- Front upright of the left wall of a dog crate cabinet, standing on the floor panel and reaching the top panel 787 mm above.
- Datum: lower front corner, inner face. Heights run up, depths run back.
- Three rails, 50 mm high and 15 mm thick, meet its rear edge at depth 50, centred at heights 25, 592 and 762. Each has two 6 mm dowels, 10 mm above and below centre, standing out 15 mm.
- A 12 mm panel, flush inside, has the same dowels at heights 645 and 709.
- Two 4 mm grille wires enter 15 mm at heights 208.5 and 408.5, at mid-thickness.
- The front wall butts on the inner face: threaded cam pins at depth 7.5, heights 120 and 482, and a 6 mm dowel at 301, entering 10 mm.
- The deck's pin: depth 28, height 609.5. Pin threads are 11 mm long.
- Load: the front wall is pushed forward with 100 N at this joint.
- Indoors, wiped wet; 10,000 a year.

Every dowel, pin and wire enters this upright through its rear edge or its inner face, so the outer face stays unbroken oak paper. It is a 50 x 787 mm strip of 15 mm MDF, sawn, sealed on its open edges with 0.1 mm oak foil so that wet wiping doesn't swell them, and then bored from two sides. The foil, like the paper, is a finish and isn't drawn.

The cam pins get 3.5 mm pilots 11.5 mm deep: room for 11 mm of thread, with 3.5 mm of board left so that nothing breaks through outside. The 6 mm dowel beside them is there to take the 100 N in shear.

Rail and panel dowels have bores 16 mm deep. The panel's bores sit 1.5 mm nearer the inner face, because the thinner panel is flush there. The wire bores are 4.3 mm wide and 16.5 mm deep, which leaves room for paint and glue.

CAD program (CadQuery, mm):

```python
"""Left front stile.

The origin is at mid-width and mid-thickness, 308.5 mm above the lower end.
+X points to the front edge, +Y up and +Z to the outer face.
"""

import cadquery as cq

DEPTH = 600
OPEN_H, BAY_H = 502, 170  # front opening and drawer bay
BOARD = 15
STRIP = 50
SIDE_PANEL, PANEL_DOWEL_PITCH = 12, 64  # flush with its frame inside, where it carries a runner
FOOT_H = 10
FRAME_H = OPEN_H + 2 * STRIP
SIDE_W, SIDE_H, PANEL_H = DEPTH - 2 * STRIP, OPEN_H + BOARD, BAY_H - STRIP  # the two openings of a side
WALL_Y = (DEPTH - BOARD) / 2
FLOOR_Z = FOOT_H + BOARD
DECK_Z = FLOOR_Z + FRAME_H + BOARD
TOP_Z = DECK_Z + BAY_H
FRAME_Z = FLOOR_Z + FRAME_H / 2
SIDE_Z = FLOOR_Z + STRIP + SIDE_H / 2
SIDE_RAILS = [z - STRIP / 2 - SIDE_Z for z in (FLOOR_Z + STRIP, DECK_Z, TOP_Z)]
PANEL_Z, PANEL_OUT = DECK_Z + PANEL_H / 2, (SIDE_PANEL - BOARD) / 2
CROSS_PITCH = 200
WIRE_SEAT = 15
DOWEL_PITCH = 20
DOWEL_BORE = (6, 16)
DOWEL_FACE_BORE = (6, 11)
CORNER_CAM_PITCH = 362
DECK_CAM_PITCH = 544
PIN_PILOT = (3.5, 11.5)
WIRE_BORE = (4.3, WIRE_SEAT + 1.5)


def row(pitch, count=2, middle=0):
    return [middle + pitch * (i - (count - 1) / 2) for i in range(count)]


def pairs(pitch, middles):
    return [y for middle in middles for y in row(pitch, middle=middle)]


def height(z):
    return z - SIDE_Z


def edge_bores(bore, along, out=0):
    """Bores into the rear edge (-X), at the given places along it."""
    return (
        cq.Workplane("YZ", origin=(-STRIP / 2, 0, 0))
        .pushPoints([(y, out) for y in along])
        .circle(bore[0] / 2)
        .extrude(bore[1])
    )


def face_bores(bore, points):
    """Bores into the inner face."""
    return (
        cq.Workplane("XY", origin=(0, 0, -BOARD / 2))
        .pushPoints(points)
        .circle(bore[0] / 2)
        .extrude(bore[1])
    )


corner_x, deck_x = ((pitch - SIDE_W - STRIP) / 2 for pitch in (2 * WALL_Y, DECK_CAM_PITCH))
corner_pins = [(corner_x, y) for y in row(CORNER_CAM_PITCH, middle=height(FRAME_Z))]
deck_pin = (deck_x, height(DECK_Z - BOARD / 2))

result = (
    cq.Workplane("XY", origin=(0, height((TOP_Z + FLOOR_Z) / 2), 0))
    .box(STRIP, TOP_Z - FLOOR_Z, BOARD)
    .cut(edge_bores(DOWEL_BORE, pairs(DOWEL_PITCH, SIDE_RAILS)))
    .cut(edge_bores(DOWEL_BORE, row(PANEL_DOWEL_PITCH, middle=height(PANEL_Z)), PANEL_OUT))
    .cut(face_bores(PIN_PILOT, corner_pins + [deck_pin]))
    .cut(face_bores(DOWEL_FACE_BORE, [(corner_x, height(FRAME_Z))]))
    .cut(edge_bores(WIRE_BORE, row(CROSS_PITCH)))
)
```
